Two bevel wheels turn in an open well inside a crawler's hull, and 2.5 mm leads cross just above them. Design the part that keeps the leads out of the teeth.

Datum is the wheels' axis at the hull's middle: x along that axis, y along the hull, z up. The well's side walls are at x = ±26 mm. Two aluminium blocks bound it, from 24.5 to 44 mm either side in y, with their tops at z = 17.5. The teeth reach z = 23.2. The blocks have M3 threads at (-15.5, -34) and (15.5, 34). M4 screw heads, 7 mm across and 4 high, stand on them at x = ±21.5, y = ±29 and ±39.5. Stay below z = 30 so the leads can pass.

It carries only the leads, in dry gas with some grease. It must come off for gear inspection. We need 200 a year.

The part bridges the well and only has to hold up a few leads, so printed PETG is enough, and 200 a year doesn't pay for a mould. It is an inverted channel with 1.6 mm walls. Printed with its roof on the bed, it needs no support.

The roof's underside is at z = 24.4, which leaves 1.2 mm over the teeth, and its top is at 26. The legs stand on the blocks between the two rows of screw heads, from 33.4 to 35 mm out, with 0.9 mm to one row and 1 mm to the other. The length of 51.4 mm leaves 0.3 mm at each side wall. Those walls close the open ends, so the guard has none of its own.

Two 7.2 mm bosses with 3.4 mm holes run the full height at the M3 threads. The screws therefore press on solid columns and don't bend the roof. Two at opposite corners are enough for this load.

CAD program (CadQuery, mm):

```python
"""Bevel guard."""

import cadquery as cq

BAY_HALF = 26
BRACKET_TOP = 17.5
HOOD_TOP, HOOD_END, HOOD_T, HOOD_SCREWS = 26, 35, 1.6, [(s * 15.5, s * 34) for s in (-1, 1)]  # the guard over the bevel gears
CLEAR = {2: 2.4, 2.5: 2.9, 3: 3.4, 4: 4.5, 5: 5.5, 6: 6.6, 8: 9}

inner = HOOD_END - HOOD_T
width = 2 * (BAY_HALF - 0.3)
height = HOOD_TOP - BRACKET_TOP
base = cq.Workplane("XY", origin=(0, 0, BRACKET_TOP))

guard = (
    base.box(width, 2 * HOOD_END, height, centered=(True, True, False))
    .edges("|X and >Z")
    .chamfer(1)
    .cut(base.box(width, 2 * inner, height - HOOD_T, centered=(True, True, False)))
    .union(base.pushPoints(HOOD_SCREWS).circle(3.6).extrude(height))
    .cut(base.pushPoints(HOOD_SCREWS).circle(CLEAR[3] / 2).extrude(height))
)

result = guard
```
